- Two of these, face to face, form an arm that rises out of a box and throws a toggle lever back. 6,000 a year.
- Datum: the shaft's axis with the arm parked, X forward, Y up. It turns 56.5° upward.
- Lever: a 3 mm ball, first met at (5.4, 49.5). The push should aim within a few degrees of the lid's hinge at (-55.8, 15.5).
- At full stroke the arm must clear the lid's edge at x 17.1, heights 34.5 to 37.5. Parked, it stays below 34.5.
- Parked, it rests on a round stop of radius 8 centred at (25.5, -20.9).
- Hub: 30 across, with screw pilots for 2.2 mm screws on a 24 circle at 80, 170, 260 and 350°. Its centre screw has a 6 mm washer and stands 2.3 proud.
- At most 0.4 N m at the shaft.

The arm must reach over the lid's edge and push back toward the hinge, so it is a hook. A deep hollow clears the edge by about 1.5 mm at full stroke. The tip face is slanted to push 25° downward when it meets the ball and 32° at the end. Seen from the ball, the hinge lies at 29° and then 31°.

Laser cutting gives this outline at no extra cost, in 3 mm acrylic. The pair is 6 wide, so the ball can't slip off sideways. At 0.4 N m the tip gives 9.4 N. The shank is 6.3 wide where it matters most, 28 from the line of force: 9.4 × 28 / 39 mm³ = 7 MPa, low for acrylic. Large radii keep sharp corners out of its edges, all but the nicks where the scored line runs out.

A straight belly lands on the stop. The 10.5 eye clears the washer and lets a driver reach the centre screw. Three 2.4 holes meet the hub; the pilot at 80° lies outside the outline. A line 0.3 deep is scored across the shank. It nicks both edges, where the arm is about 6 wide and at most 20 from the line of force. With 5.4 of the pair's thickness left, that makes 9.4 × 20 / 32 mm³ = 6 MPa, and roughly five times as much, 30 MPa, at the root of the score: still less than half of acrylic's strength of about 70 MPa.

The model, in FreeCAD:

```python
"""Finger. One of the finger's two layers. The slanted tip pushes nearly at the lid's hinge, so weight and friction keep the lid shut."""

import math

import FreeCAD as App
import Part
from FreeCAD import Vector

SHEET = 3
FINGER_CIRCLE = 24
FINGER_HOLE = 2.4
FINGER_EYE = 10.5
FINGER_SCREW_START, HUB_HOLES, FINGER_SCREWS = 170, 4, 3  # the hub's fourth hole stays empty
FINGER_SCREW_STEP = 360 / HUB_HOLES
BELLY_FRONT, BELLY_REAR = (46, -10.5, 28), (-11, -17, 15)
FINGER_CORNERS = [(42, 25.5, 0.5), (45, 32, 1), (52, 21, 24), BELLY_FRONT, BELLY_REAR, (-21, 22, 11), (32.5, -8.5, 13), (47, 13, 17)]
FINGER_LINE, SCORE_WIDTH, SCORE_DEPTH = [(48, 2), (43, 9)], 0.15, 0.3  # scored across the shank


def finger_screws(count=FINGER_SCREWS):
    angles = [math.radians(FINGER_SCREW_START + i * FINGER_SCREW_STEP) for i in range(count)]
    return [Vector(math.cos(a), math.sin(a), 0) * (FINGER_CIRCLE / 2) for a in angles]


def rounded_outline(corners):
    """Closed wire through (x, y, radius) corners, each rounded with its radius."""
    points = [Vector(x, y, 0) for x, y, _ in corners]
    arcs = []
    for i, (_, _, radius) in enumerate(corners):
        corner = points[i]
        back = (points[i - 1] - corner).normalize()
        ahead = (points[(i + 1) % len(points)] - corner).normalize()
        half = back.getAngle(ahead) / 2
        reach = radius / math.tan(half)
        middle = corner + (back + ahead).normalize() * (radius / math.sin(half) - radius)
        arcs.append((corner + back * reach, middle, corner + ahead * reach))
    edges = []
    for i, (start, middle, end) in enumerate(arcs):
        edges.append(Part.Arc(start, middle, end).toShape())
        edges.append(Part.LineSegment(end, arcs[(i + 1) % len(arcs)][0]).toShape())
    return Part.Wire(edges)


outline = rounded_outline(FINGER_CORNERS[::-1])
finger = Part.Face(outline).extrude(Vector(0, 0, SHEET))

holes = [Part.makeCylinder(FINGER_EYE / 2, SHEET)]
holes += [Part.makeCylinder(FINGER_HOLE / 2, SHEET, place) for place in finger_screws()]

# scored line, on the face away from the hub
start, end = [Vector(x, y, 0) for x, y in FINGER_LINE]
score = Part.makeBox((end - start).Length, SCORE_WIDTH, SCORE_DEPTH, Vector(0, -SCORE_WIDTH / 2, 0))
score.Placement = App.Placement(start, App.Rotation(Vector(1, 0, 0), end - start))

result = finger.cut(holes).cut(score)
Part.show(result)
```
